Background: a small camera stand turns on an acetal hub. The hub needs a durable thread at its centre for a tripod or a screwed-on foot plate.

Requirements, from the hub's flat underside upward:
- Thread 1/4-20 UNC to ISO 1222, open at the underside, at least 6 mm long.
- Plates up to 40 mm wide seat on that underside, so nothing may stand proud.
- The hub narrows to a 15 mm journal that carries ball bearings. At least 1.5 mm of plastic must remain round the part there.
- A motor shaft's socket begins 8.7 mm up.
- Tightening torque 0.5 N m, which pulls downward with about 400 N. The part must neither turn nor creep out.
- 100,000 a year, used indoors.

The pull of the screw tries to draw the nut out of the plastic, so a flange sits at the end away from the mouth. It is 11.5 mm across on a 9.5 mm body and bears on 33 mm² of acetal: 400/33 = 12 MPa, well below what acetal yields at. Outside it 1.8 mm of the journal's plastic remain.

The nut is 7 mm long and threaded throughout, which gives the 6 mm with some reserve and stays clear of the motor's socket. The body is knurled against the 0.5 N m, and the hub is moulded round it.

Free-cutting brass C360 is turned, knurled, tapped and parted off in one chucking. The lower face is cut first in that chucking, so it is square to the thread and lies flush for the plate. The flange is 1.2 mm thick with a 0.2 mm chamfer.

CAD program (CadQuery, mm):

```python
"""Tripod nut."""

import cadquery as cq

TRIPOD_D = 6.35
NUT_D, NUT_H, NUT_EDGE, NUT_FLANGE_D, NUT_FLANGE_H = 9.5, 7, 0.2, 11.5, 1.2


def make_tripod_nut():
    """Its knurl takes the torque, its flange the pull of a tripod's screw"""
    return (
        cq.Workplane("XY")
        .circle(NUT_D / 2)
        .extrude(NUT_H - NUT_FLANGE_H)
        .faces(">Z")
        .workplane()
        .circle(NUT_FLANGE_D / 2)
        .extrude(NUT_FLANGE_H)
        .faces(">Z")
        .edges()
        .chamfer(NUT_EDGE)
        .faces(">Z")
        .workplane()
        .hole(TRIPOD_D)
    )


result = make_tripod_nut()
```
